A ring magnet, 5.5 × 9.5 × 2 and brittle, has to travel with a 10 mm piston so that a switch outside can see it. This bolt holds it to the piston's blind face, which is the datum. An M3 thread, 6 deep, is there on the axis.

The bolt is also the stop at the closed end: it must land on the cylinder's flat floor when the piston's face is 3.3 above it. It lands with up to 41 N of air force, as often as 180 times a minute, and none of that may pass through the magnet. The floor has a 4.5 mm hole in its middle. The bolt must not weaken the magnet's field outside. It is fitted once, from below, with thread locker. 1,500 a year.

The magnet must be held yet carry nothing. A 5.4 collar, 2.1 long, therefore passes through its hole and seats on the piston, which leaves the 2 mm magnet 0.1 of play. The 9.4 head below is 1.2 thick, so collar and head together make the 3.3 at which the piston must stop. The head lands on the floor round the 4.5 hole, on about 45 mm² after its edge chamfer, so 41 N is under 1 MPa.

303 stainless is barely magnetic, so it doesn't short the field, and it turns well from bar. The M3 thread ends 5 above the seat, with an undercut of 2.3 next to the collar so that it seats fully.

A slotted or raised head would spoil the landing face. A 2.5 hexagon socket, 1.8 deep, is broached into it over a drilled pilot.

CAD program (OpenSCAD, mm):

```openscad
// Piston bolt.

$fn = 96;

EDGE = 0.3;  // edge break and lead-in
BOLT_M = 3;
BOLT_L = 5;
BOLT_HEAD_D = 9.4;
BOLT_HEAD_H = 1.2;
BOLT_RELIEF_D = 2.3;
BOLT_RELIEF_W = 1.2;
BOLT_KEY = 2.5;
BOLT_KEY_DEPTH = 1.8;
BOLT_PILOT = [2.45, 2.3];
MAGNET_SEAT = [5.4, 2.1];

eps = 0.01;

// The solid of the (diameter, z) points, revolved about z.
module revolved(points) {
    rotate_extrude()
        polygon([for (p = points) [p[0] / 2, p[1]]]);
}

seat_d = MAGNET_SEAT[0];
seat_h = MAGNET_SEAT[1];
end = -seat_h - BOLT_HEAD_H;

module bolt() {
    difference() {
        revolved([
            [0, end], [BOLT_HEAD_D - 2 * EDGE, end], [BOLT_HEAD_D, end + EDGE], [BOLT_HEAD_D, -seat_h], [seat_d, -seat_h],
            [seat_d, 0], [BOLT_RELIEF_D, 0], [BOLT_RELIEF_D, BOLT_RELIEF_W], [BOLT_M, BOLT_RELIEF_W],
            [BOLT_M, BOLT_L - EDGE], [BOLT_M - 2 * EDGE, BOLT_L], [0, BOLT_L]
        ]);
        translate([0, 0, end - eps]) {
            cylinder(r = BOLT_KEY / 2 / cos(30), h = BOLT_KEY_DEPTH + eps, $fn = 6);
            cylinder(d = BOLT_PILOT[0], h = BOLT_PILOT[1] + eps);
        }
    }
}

bolt();
```
